A floor robot's front castor hangs from a steel post under its chassis plate. The post needs bracing against knocks from ahead.

- Datum: the corner where the post's rear face meets the chassis plate's underside, at a right angle. Both are weldable mild steel.
- The post is 6 mm thick and 226 wide near the top, with two 32 mm holes 23 below the datum. It narrows to 132 wide from 172 below. From 205 below, its rear face curves into a bend.
- The floor is 317 below the datum. When the castor hits a sill, the drives can push with 900 N at floor level.
- A moving bracket comes within 67 behind the post's rear face, from 167 below the datum downward.
- Two braces per robot, 800 a year, over wet floors.

Without a brace the post bends about its top. At the two holes 900 N x 294 mm meets a section of 162 x 6, which gives 272 MPa, over the 235 of the steel. So I need depth there and little lower down, which makes a triangular gusset.

It is laser-cut from 6 mm S235, the post's own thickness, and needs no bend or hole. It runs 90 mm along the chassis plate and 199 down the post, and tapers to 14 at the foot. It ends 6 mm above the bend, so the weld stays on flat metal. Below it the post is on its own: 900 N x 118 mm on 132 x 6 gives 134 MPa, which it can bear. At the moving bracket's height the rib is only about 27 deep, well inside the 67. The outer corners are rounded by 6. Powder coating follows once it is welded in.

The part in CadQuery (millimetres):

```python
"""Castor rib. z is the height over the floor, and -y points ahead; the brief's datum lies at y = -330, z = 317."""

import cadquery as cq

TANK_FOOT = (24, 325)
COVER_WALL = 3
SLOT_SCREW = (98, -339, 202)
TOP_T = 8
PLATE_T = 6
TOP_Z = TANK_FOOT[1]
UNDER_Z = TOP_Z - TOP_T
POST_Y = SLOT_SCREW[1] + COVER_WALL

back = POST_Y + PLATE_T
rib = (
    cq.Workplane("YZ")
    .polyline([(back, 118), (back + 14, 118), (back + 90, UNDER_Z - 14), (back + 90, UNDER_Z), (back, UNDER_Z)])
    .close()
    .extrude(PLATE_T / 2, both=True)
    .edges("|X and (not <Y) and (not >Z)")
    .fillet(6)
)

result = rib
```
